The front half of a square robot's outer wall is also its bumper: 9.5 kg at 0.5 m/s into a table leg, 1.2 J, and nothing may chip off it. Datum: ground under the robot's middle, x aft, z up, mm.

- Nose tab of the frame: face x -137.5, M3 threads at y ±50, z 69.
- Side tabs: x -35 to 22.5, from the frame's plate down to z 50, face y ±137.1. For your half, a nut at x -25, z 67.5 on each side, its face y ±137.5. It floats 0.7 fore and aft, and its fold stands proud of the tab.
- The frame's plate: edge 136 from the middle, z 90.4 to 92, corners centred at 80, 80.
- Rear half: meets yours on a 45° line through x -10.5, z 72, falling aft, with 0.5 between them. A 48 x 6.5 slot is shared along that line.
- Upper edge: continues the rear half's line, from z 98 at the nose toward 110 at the tail.

It slides on from the front. 200 a year.

Bare metal that takes knocks points to 304 stainless, brushed. I use 3 mm sheet: the countersunk screw heads need about 1.7 mm of depth, which 1.5 mm sheet lacks.

It is cut flat and rolled at two corners to a 60.5 mm outside radius, so no bending tool is needed for the shape. Rolling leaves the wings slightly off, so the seam edges are ground and the four holes drilled afterwards, in one jig from the flat nose. The two nose screws locate the half; the side screws find the floating nuts.

A wing that strays inward would catch on the side tab or the nut's fold as it slides on. So the inside of each seam edge has a 10° bevel, 1.6 mm deep, that lifts it over both. The slot cuts that edge back, so where the nut's fold passes the bevel is only 1.1 mm deep; a wing strays by 0.9 mm at most.

The nose has a 48 x 8 mm slot and, in its lower edge, a notch 80 mm wide. The lower edge falls from z 44 at the nose toward the seam, as steeply as the upper one rises.

CAD program (CadQuery, mm):

```python
"""Front shell."""

import math
import cadquery as cq

SIDES = (-1, 1)
HEAVY = 3.04
M3_CLEAR = 3.4
SINK_D = 6.72  # as for ISO 10642 M3; the shell's raised ISO 14584 screws, with cones of 6.3, sit 0.2 deeper
BODY, HEIGHT = 281, 110
HALF = BODY / 2
CORNER = 80  # centres of the plan corners
SHELL_IN = HALF - HEAVY
TAPER = 12 / BODY  # the shell's edges close in toward the nose
NOSE_LOW = 44
SEAM_X, SEAM_Z, SEAM_ANGLE, SEAM_GAP = -10.5, 72, 45, 0.5
SEAM_SLOT_L, SEAM_SLOT_W, SEAM_SLOT_R = 48, 6.5, 2.5
BEVEL_DEPTH, BEVEL_ANGLE, BEVEL_ALONG = 1.6, 10, (-30, 36)  # from above the frame's plate to below its tab, short of the shell's edges
BEVEL_W = BEVEL_DEPTH / math.tan(math.radians(BEVEL_ANGLE))
NOSE_SLOT_L, NOSE_SLOT_W, NOSE_SLOT_Z = 48, 8, 75
NOSE_NOTCH_LOW, NOSE_NOTCH_HIGH, NOSE_NOTCH_Z, NOTCH_R = 80, 52, 51.5, 4
END_SCREW_Y, END_SCREW_Z = 50, 69
SIDE_SCREW_X, SIDE_SCREW_Z = -25, 67.5


def rounded(plane, *corners):
    """A closed outline on a workplane through corners (x, y) or (x, y, radius), the first one sharp."""
    points = [cq.Vector(*c[:2]) for c in corners]
    outline = plane.moveTo(*corners[0])
    for k, corner in enumerate(corners[1:], 1):
        here = points[k]
        if len(corner) < 3:
            outline = outline.lineTo(*corner)
            continue
        back, on = (points[k - 1] - here).normalized(), (points[(k + 1) % len(points)] - here).normalized()
        half, r = math.acos(back.dot(on)) / 2, corner[2]
        reach, sag = r / math.tan(half), r / math.sin(half) - r
        start = here + back * reach
        outline = outline.lineTo(start.x, start.y).threePointArc(
            here + (back + on).normalized() * sag, here + on * reach)
    return outline.close()


def shell_top(x):
    return HEIGHT - (HALF - x) * TAPER


def shell_low(x):
    return NOSE_LOW - (x + HALF) * TAPER


def on_seam(along, across):
    """(x, z) of a point along the seam, downward, and across it, toward the tail."""
    c, s = math.cos(math.radians(SEAM_ANGLE)), math.sin(math.radians(SEAM_ANGLE))
    return SEAM_X + along * c + across * s, SEAM_Z - along * s + across * c


def seam_edge():
    """The corners of the shell half along the seam, from top to bottom."""
    gap, wide, tip = -SEAM_GAP / 2, -SEAM_SLOT_W / 2, SEAM_SLOT_L / 2
    ramp = (SEAM_SLOT_W - SEAM_GAP) / 2

    def meets(edge):
        miss = [on_seam(a, gap)[1] - edge(on_seam(a, gap)[0]) for a in (0, 1)]
        return on_seam(miss[0] / (miss[0] - miss[1]), gap)

    return [(*meets(shell_top), 3), on_seam(-tip, gap), (*on_seam(ramp - tip, wide), SEAM_SLOT_R),
            (*on_seam(tip - ramp, wide), SEAM_SLOT_R), on_seam(tip, gap), (*meets(shell_low), 1.5)]


def seam_bevels():
    """The cutter that bevels the inside of both wings along the seam."""
    c, s = math.cos(math.radians(SEAM_ANGLE)), math.sin(math.radians(SEAM_ANGLE))
    x, z = on_seam(BEVEL_ALONG[0], -SEAM_GAP / 2)
    edge = SHELL_IN + BEVEL_DEPTH
    return (
        cq.Workplane(cq.Plane((x, 0, z), (s, 0, c), (c, 0, -s)))
        .polyline([(0, -edge), (-BEVEL_W, -SHELL_IN), (-BEVEL_W, SHELL_IN), (0, edge)])
        .close()
        .extrude(BEVEL_ALONG[1] - BEVEL_ALONG[0])
    )


def nose_notch(plane):
    """In (y, z), run out below the shell's edge."""
    low, high = NOSE_NOTCH_LOW / 2, NOSE_NOTCH_HIGH / 2
    out, under = 2 * low - high, 2 * NOSE_LOW - NOSE_NOTCH_Z
    return rounded(plane, (-out, under), (out, under), (high, NOSE_NOTCH_Z, NOTCH_R), (-high, NOSE_NOTCH_Z, NOTCH_R))


tip = -(HALF + 1)
inside = (
    cq.Workplane("XY")
    .rect(2 * SHELL_IN, 2 * SHELL_IN)
    .extrude(HEIGHT + 1)
    .edges("|Z")
    .fillet(SHELL_IN - CORNER)
)
profile = rounded(
    cq.Workplane("XZ"), (tip, shell_top(tip)), *seam_edge(), (tip, shell_low(tip))
).extrude(HALF + 1, both=True)
nose = cq.Workplane("YZ", origin=(-HALF, 0, 0))
nose_slot = nose.center(0, NOSE_SLOT_Z).slot2D(NOSE_SLOT_L, NOSE_SLOT_W).extrude(2 * HEAVY, both=True)

shell = (
    cq.Workplane("XY")
    .rect(BODY, BODY)
    .extrude(HEIGHT + 1)
    .edges("|Z")
    .fillet(HALF - CORNER)
    .cut(inside)
    .intersect(profile)
    .cut(seam_bevels())
    .cut(nose_notch(cq.Workplane("YZ", origin=(-HALF, 0, 0))).extrude(2 * HEAVY, both=True))
    .cut(nose_slot)
)

# Each plane lies on the outside of the shell and faces out
for plane, origin, points in (
    ("ZY", (-HALF, 0, END_SCREW_Z), [(0, s * END_SCREW_Y) for s in SIDES]),
    ("XZ", (SIDE_SCREW_X, -HALF, SIDE_SCREW_Z), [(0, 0)]),
    ("ZX", (SIDE_SCREW_X, HALF, SIDE_SCREW_Z), [(0, 0)]),
):
    shell = (
        shell.copyWorkplane(cq.Workplane(plane, origin=origin))
        .pushPoints(points)
        .cskHole(M3_CLEAR, SINK_D, 90, depth=2 * HEAVY)
    )

result = shell
```
